Please design the plate that joins a robot's mast to its chassis. Dimensions are from the plate's centre, x sideways and y backwards.

- Below: four posts, 16 mm in diameter, tapped M8, at x ±70, y ±52. Wheel motors swing beneath, so only screw tips may hang below the underside, by up to 2 mm.
- Above: two 25 mm square steel tubes at x ±81.5, y 0, welded in.
- On top: a voltage converter with M4 screws at x 31, y ±36, and an amplifier with M4 screws at x −31, y ±33. Their feet are 84 and 78 mm long in y.

The worst load is a 90 N push, 1,041 mm above the plate, from any side. Indoor use; 200 a year.

A slanting push is the hard case, because one post then takes a share from both directions. The moment is 90 × 1.041 = 94 N m. From the front, with the posts 104 mm apart, that is about 450 N at each post; from the side, with 140 mm, about 335 N. At the worst angle between, one post takes √(450² + 335²) = 560 N. From post to tube wall is 39.5 mm, so the plate bends there with 22.1 N m.

I use 5 mm S235, 210 × 124 mm, laser-cut. Beside each tube 57 mm of width carries the load: 22,100 / 237 = 93 MPa, well under the yield of 235.

The tubes pass through 25.4 mm square openings and end flush with the underside. That locates them for welding and keeps the space below free. About 11 mm of plate remains outside each tube for the weld.

The M4 holes are tapped straight into the plate, so no nuts are needed underneath. A 96 × 50 mm window under the two modules saves about 0.19 kg and leaves 6 mm of metal beside the nearest threads.

CAD program (build123d, mm):

```python
"""Mast foot."""

from build123d import *

LEFT, RIGHT = SIDES = (1, -1)  # its left side is +x
BASE_T = 8
PLATE = 5
CLEAR = {3: 3.4, 4: 4.5, 5: 5.5, 6: 6.6, 8: 9}  # ISO 273, medium


def grid(dx, dy, x=0, y=0):
    return [(x + a * dx / 2, y + b * dy / 2) for a in SIDES for b in SIDES]


def pair(x, y=0):
    return [(side * x, y) for side in SIDES]


def over(frame, points, z=0):
    """Places on a frame, at a height, with z up."""
    return [frame * Pos(x, y, z) for x, y in points]


BASE = Pos(0, 0, 56)
FLOOR = BASE * Pos(0, 0, BASE_T)
TUBE = 25
TUBE_R = 3
POST_L = 110
POSTS = grid(140, 104)
FOOT = FLOOR * Pos(0, 0, POST_L)
FOOT_SIZE, FOOT_WINDOW = (210, 124), (96, 50)
CONVERTER, CONVERTER_HOLES = FOOT * Pos(31, 0, PLATE), [(0, 36), (0, -36)]
AMPLIFIER, AMPLIFIER_HOLES = FOOT * Pos(-31, 0, PLATE), [(0, 33), (0, -33)]
TUBE_X = 81.5


def pierce(points, d):
    """Round holes in the sketch at hand."""
    with Locations(*points):
        Circle(d / 2, mode=Mode.SUBTRACT)


def tube_ways(points):
    """Square holes for a tube in the sketch at hand."""
    with Locations(*points):
        RectangleRounded(TUBE + 0.4, TUBE + 0.4, TUBE_R - 1, mode=Mode.SUBTRACT)


def holes_of(frame, places):
    """Where places lie on a frame's plane."""
    return [tuple((frame.inverse() * at).position)[:2] for at in places]


CONVERTER_SEATS = over(CONVERTER, CONVERTER_HOLES) + over(AMPLIFIER, AMPLIFIER_HOLES)

with BuildPart() as foot:
    with BuildSketch():
        RectangleRounded(*FOOT_SIZE, 10)
        RectangleRounded(*FOOT_WINDOW, 10, mode=Mode.SUBTRACT)
        pierce(POSTS, CLEAR[8])
        pierce(holes_of(FOOT, CONVERTER_SEATS), 4)
        tube_ways(pair(TUBE_X))
    extrude(amount=PLATE)

result = foot.part
```
